- Job: one of two folding side walls of a blood pressure bladder. It lets the bladder lie flat when empty and open when air comes in.
- Outside it: the bladder's back, 130 mm wide, wrapped through 280 degrees with an inside radius of 73.1 mm. The two join round their outer edges.
- Inside it: the second folding wall, joined to this one round the inner edge.
- An air strip 16 mm wide is fixed to the back at mid-width, from 30 to 253 degrees counted from one end of the wrap. It stands 1 mm inward, and nothing may cover it.
- Pressure up to 44 kPa; it is wound tighter round the arm at every measurement.
- 3,000 pieces a year.

The wall has to be airtight, fold at each filling and join to film on both faces. Soft PVC film of 0.5 mm does that with radio-frequency welds, and a steel-rule die cuts the shape in one stroke.

It is a flat frame, about 356 x 130 mm outside, so its edge matches the back's. The border is 9 mm wide: a 4 mm weld to the back along the outer edge, a 4 mm weld to the next wall along the inner edge, and 1 mm between them that stays free to fold. The welds are on opposite faces, so the frame opens like a bellows.

The window that remains is about 338 x 112 mm. It clears the air strip on every side, so the strip can lie directly on the back within the thickness of the two folding walls.

The part in CadQuery (millimetres):

```python
"""Inner bladder pleat."""

import math
import cadquery as cq

FILM = 0.5  # thickness of the soft PVC film
INNER_BAG = (73.6, 130, 80, 9, 285)


def wrap(inside, thick, wide, gap):
    """A strip rolled about z, from z = 0 up; its ends leave gap degrees open on +x."""
    return (
        cq.Workplane("XZ")
        .moveTo(inside, 0)
        .rect(thick, wide, centered=False)
        .revolve(360 - gap, (0, 0), (0, 1))
        .rotate((0, 0, 0), (0, 0, 1), gap / 2)
    )


def layer(bag, depth):
    """The film that lies depth films inside a bladder's back: radius inside, thickness, width, gap."""
    return bag[0] - (depth + 1) * FILM, FILM, *bag[1:3]


bag = INNER_BAG
depth = 1

(inside, thick, wide, gap), band = layer(bag, depth), bag[3]
window = wrap(
    inside - 1,
    thick + 2,
    wide - 2 * band,
    gap + 2 * math.degrees(band / (inside + thick / 2)),
).translate((0, 0, band))

result = wrap(inside, thick, wide, gap).cut(window)
```
